Each rotor of a small drone turns on an upright shaft at up to 9,000 rpm, lifts 0.43 N and passes 17 N mm when its motor stalls. With z 0 on the motor's axis, the shaft runs in two bronze bushes of 2 mm bore, from z −5.45 to −3.45 and from z 3.3 to 5.3. Between them it carries a plastic gear with a 2.11 mm bore from z −2.8 to 3.18, and a 3.3 mm counterbore below that. A plastic hub with a 1.61 mm bore is pushed on from above, after the shaft has passed the upper bush; it starts at z 6.8, and its bore ends at z 9.5. Neither may slip, and the gear's height must repeat within about 0.1 mm. The yearly need is 1.2 million.

At 1.2 million a year I head the shaft from wire instead of turning it; 23MnB4 heads well and can then be hardened. The journals are ground to 1.97 mm, which leaves 0.03 mm in the bushes.

A collar, 3.1 mm across and 0.65 mm thick, does three jobs. It rests on the lower bush, the gear is pressed home against it, so its height doesn't depend on the press, and an anvil can support it while the hub goes on. The gear's seat is 2.2 mm and the hub's 1.7 mm, both 0.09 mm over their bores and knurled so that the plastic can't slip. The program draws them plain; the crests of their diamond knurls stand another 0.1 mm over these diameters, at 2.3 and 1.8 mm.

The hub's seat has to pass the 2 mm bush, knurl included, so it is the thinnest place. Its shear stress at stall is 16 × 17 / (π × 1.7³) = 18 MPa, which is low for hardened steel. Both ends are pointed by 0.2 mm to lead into bush and hub.

The part in CadQuery (millimetres):

```python
"""Rotor shaft."""

import cadquery as cq

LEAD_IN = 0.3
BUSH_SEATS = {1: 3.3, -1: 3.45}  # the inner faces, above and below the motor's axis; thrust lifts the gear against the upper one
JOURNAL_D, GEAR_SEAT_D, HUB_SEAT_D, SHAFT_POINT = 1.97, 2.2, 1.7, 0.2  # the hub's seat passes through the bush with its knurl
COLLAR_D, COLLAR = 3.1, (-BUSH_SEATS[-1], -2.8)  # the gear is pressed home on it, and it runs on the lower bush
SHAFT_BOTTOM, GEAR_SEAT, HUB_SEAT, SHAFT_TOP = -5.3, (COLLAR[1], 2.6), 6.5, 9.5


def shaft_profile(stock=0):
    """Two journals, with stock for grinding, the thrust collar, and the seats of the crown gear and the hub, drawn without their knurls."""
    journal, gear, hub = JOURNAL_D / 2 + stock, GEAR_SEAT_D / 2, HUB_SEAT_D / 2
    return [(0, SHAFT_BOTTOM), (JOURNAL_D / 2 - SHAFT_POINT, SHAFT_BOTTOM), (journal, SHAFT_BOTTOM + SHAFT_POINT), (journal, COLLAR[0]),
            (COLLAR_D / 2, COLLAR[0]), (COLLAR_D / 2, COLLAR[1]), (gear, GEAR_SEAT[0]), (gear, GEAR_SEAT[1]),
            (journal, GEAR_SEAT[1] + LEAD_IN), (journal, HUB_SEAT - LEAD_IN), (hub, HUB_SEAT), (hub, SHAFT_TOP - SHAFT_POINT),
            (hub - SHAFT_POINT, SHAFT_TOP), (0, SHAFT_TOP)]


shaft = cq.Workplane("XZ").polyline(shaft_profile()).close().revolve(360, (0, 0, 0), (0, 1, 0))

result = shaft
```
